Eight 500 ml glass bottles feed solvents to a laboratory robot, and each needs a screw cap through which a fixed suction tube passes, 800 caps a year in all. The neck has a GL45 thread, 45 mm with a pitch of 4 mm, over its top 18 mm, and a flat rim from 30 to 45 mm in diameter; the 2.5 mm tube hangs in the middle from a 6 mm wide elbow that rests on the cap, ends 175.5 mm below the cap's top and must stay clear of the bottle's floor, 172 mm below the rim. The tube does not turn when a gloved hand unscrews the cap with about 1 N m, up to 200 ml/min is drawn without a vacuum building up, a full bottle, 11 N, is lifted by its cap, and the cap must bear solvent vapour and an autoclave at 121 °C.

I mould the cap in polypropylene, which bears 121 °C. Some solvents can swell it, but it meets only their vapour. Moulding gives thread, seal and grip in one step, and the core unscrews so that the thread is not torn in release.

- **Skirt:** it reaches 20.5 mm below the rim, past the whole 18 mm thread. Above a wider foot its wall is about 3 mm and the top 2.5 mm, near enough to cool evenly.
- **Seal:** a ring 1.2 mm wide at its tip presses on the glass rim. So narrow a ring needs little torque to seal.
- **Top:** it lies 5.5 mm above the rim, which holds the tube's end 2 mm off the floor.
- **Holes:** 2.8 mm in the centre lets the cap turn round the tube. A 1 mm vent, 8 mm off centre, clears the elbow; 200 ml/min of air enters it at about 4 m/s.
- **Grip:** 24 ribs stand about 0.8 mm proud. Ribs and wall taper towards the top, to leave the mould.

The model, in CadQuery:

```python
"""Bottle cap."""

import cadquery as cq

HOSE_D = 2.5
NECK_D = 45
CAP_H = 26
CAP_SEAL = 20.5

top = CAP_H - CAP_SEAL
cap = (
    cq.Workplane("XZ")
    .polyline([
        (0, top), (25.5, top), (25.8, 3 - CAP_SEAL), (26.95, 2 - CAP_SEAL), (27, -CAP_SEAL), (NECK_D / 2, -CAP_SEAL), (NECK_D / 2, 3),
        (18.8, 3), (18.5, 0), (17.3, 0), (17, 3), (0, 3),
    ])
    .close()
    .revolve(360, (0, 0, 0), (0, 1, 0))
)
cap = cap.faces(">Z").edges().fillet(1)
cap = cap.edges("%CIRCLE").filter(lambda e: abs(e.Center().z - 3) < 0.01).fillet(0.8)

ribs = (
    cq.Workplane("XY", origin=(0, 0, 2 - CAP_SEAL))
    .polarArray(25.6, 0, 360, 24)
    .rect(2, 2.4)
    .extrude(CAP_H - 3.5, taper=1)
)
cap = cap.union(ribs)

cap = (
    cap.faces(">Z")
    .workplane(origin=(0, 0, 0))
    .hole(HOSE_D + 0.3)  # it turns round the dip tube
    .pushPoints([(0, -8)])
    .hole(1)  # vent
)

result = cap
```
